Two of these tie the posts of a catering cabinet together, one pair at the front and one at the back, just below the worktop.

- The posts are 25 mm square, with 460 mm between their facing sides.
- A sheet-metal drip tray has its underside 16 mm below the post tops; the front rail must support it there.
- At the front, the flange of a sink begins 28 mm behind the posts' front faces, at the level of the tray's underside. The rail has to stay ahead of it.
- Worst load: a 20 kg pot set down over the middle of one rail.
- Steam, splashes and detergent.
- 800 a year.

A straight member between two posts calls for stock tube and one saw setting. I take 25 mm square 304 tube with a 1.2 mm wall, cut square to 460 mm.

The 25 mm section matches the posts, so the faces come flush and the welds can be ground flat. It also ends 3 mm short of the sink's flange. At the front, the flat top gives the tray a seat about 20 mm wide.

The pot puts 196 N at mid-span: 196 × 460 / 4 = 22.5 N·m. The section modulus, with the tube's rounded corners, is about 820 mm³, so the stress is 27 MPa even if the welded ends are counted as hinges. There are no holes, because nothing is screwed to it, and closed tube welded at both ends leaves no opening for grease.

CAD program (build123d, mm):

```python
"""Cross rail, drawn standing: its length runs up z from one sawn end at z = 0. In the cabinet it lies level."""

from build123d import *

PILOT = 3.2  # for 4.2 tapping screws; this rail takes none, so its list of holes is empty
FRAME_X = 255
POST = 25
POST_WALL = 1.2
HANG = (Align.CENTER, Align.CENTER, Align.MAX)


def facing(point, way, x_way=None):
    """A place with its z along way."""
    return Plane(origin=point, x_dir=x_way, z_dir=way).location


def post_section():
    with BuildSketch() as sketch:
        RectangleRounded(POST, POST, 2 * POST_WALL)
        RectangleRounded(POST - 2 * POST_WALL, POST - 2 * POST_WALL, POST_WALL, mode=Mode.SUBTRACT)
    return sketch.sketch


CROSS_LONG = 2 * (FRAME_X - POST)
long = CROSS_LONG
holes = ()

with BuildPart() as part:
    extrude(post_section(), amount=long)
    for hole in holes:
        with Locations(facing(hole, (*hole[:2], 0))):
            Cylinder(PILOT / 2, 3, align=HANG, mode=Mode.SUBTRACT)

result = part.part
```
